Our robot's tool flange and the bought collision sensor that carries the torch have different screw patterns. We need the piece between them.

- Flange: 88 mm outside, 45 mm centring bore, six M5 threads 8 mm deep on a 72 mm circle at 0°, 60° and so on, and a 5 mm dowel on the same circle at 90°.
- Sensor: 92 mm across, held by three M5 screws that reach 8 mm into this piece, on a 72 mm circle at 30°, 150° and 270°. It needs a flat face.
- A 28 mm torch hose runs through the middle and moves about, with the sensor's 3.6 mm lead strapped along it.
- Up to 40 N m of bending and 15 N m of turning.
- It counts against a 4 kg payload, and every millimetre puts the torch further out.

We build 400 robots a year.

Both screw patterns lie on the same 72 mm circle, but 30° apart, so they fit side by side in one thin disc with 18.6 mm between neighbours.

I turn it from 6061-T6, because its weight comes off the payload. It is 92 mm across and 9 mm thick. That is the 8 mm which the sensor's screws need, and a little over. The flange screws are countersunk M5 × 14, so the sensor's face stays flat and 5 mm of thread bite into the flange.

A 3 mm spigot of 44.96 mm centres it in the flange. The dowel hole goes right through and fixes the ring's angle on the flange. The sensor has no dowel: its 5.5 mm screw holes let it shift 0.25 mm either way and turn a little, so the torch's tool point must be checked each time the sensor has been off. The hose is screwed to the torch on the ring's axis, so the 40 mm bore leaves it 6 mm all round, and 20 − 14 − 3.6 = 2.4 mm are still free where the lead lies beside it.

Under 40 N m the most loaded of the three sensor screws pulls with 4 × 40 / (3 × 0.072) = 740 N, which is little for M5 in 8 mm of aluminium.

CAD program (CadQuery, mm):

```python
"""Adapter ring. z runs toward the torch; the flange's face is at z = 200 and the sensor's at z = 209."""

import cadquery as cq

PLAY = 0.04
CLEAR = {5: 5.5}
LEAD_IN = 0.5
HAND_LENGTH = 200
FLANGE_BORE = 45
TOOL_CIRCLE = 72
ADAPTER_END = 209

start = HAND_LENGTH - 3
spigot, rim, bore = (FLANGE_BORE - PLAY) / 2, 92 / 2, 40 / 2

# Turned outline (radius, z), with a lead-in on each outer corner and at both ends of the bore
piece = (
    cq.Workplane("XZ")
    .polyline([
        (spigot - LEAD_IN, start),
        (spigot, start + LEAD_IN),
        (spigot, HAND_LENGTH),
        (rim - LEAD_IN, HAND_LENGTH),
        (rim, HAND_LENGTH + LEAD_IN),
        (rim, ADAPTER_END - LEAD_IN),
        (rim - LEAD_IN, ADAPTER_END),
        (bore + LEAD_IN, ADAPTER_END),
        (bore, ADAPTER_END - LEAD_IN),
        (bore, start + LEAD_IN),
        (bore + LEAD_IN, start),
    ])
    .close()
    .revolve(360, (0, 0, 0), (0, 1, 0))
)

# flange screws: clearance holes with the countersink of ISO 10642
piece = (
    piece.faces(">Z").workplane(origin=(0, 0, ADAPTER_END))
    .polarArray(TOOL_CIRCLE / 2, 0, 360, 6)
    .cskHole(CLEAR[5], 2.24 * 5, 90)
)

# dowel
piece = (
    piece.faces(">Z").workplane(origin=(0, 0, ADAPTER_END))
    .pushPoints([(0, TOOL_CIRCLE / 2)])
    .hole(5)
)

# sensor screws
piece = (
    piece.faces(">Z").workplane(origin=(0, 0, ADAPTER_END))
    .polarArray(TOOL_CIRCLE / 2, 30, 360, 3)
    .hole(5)
)

result = piece
```
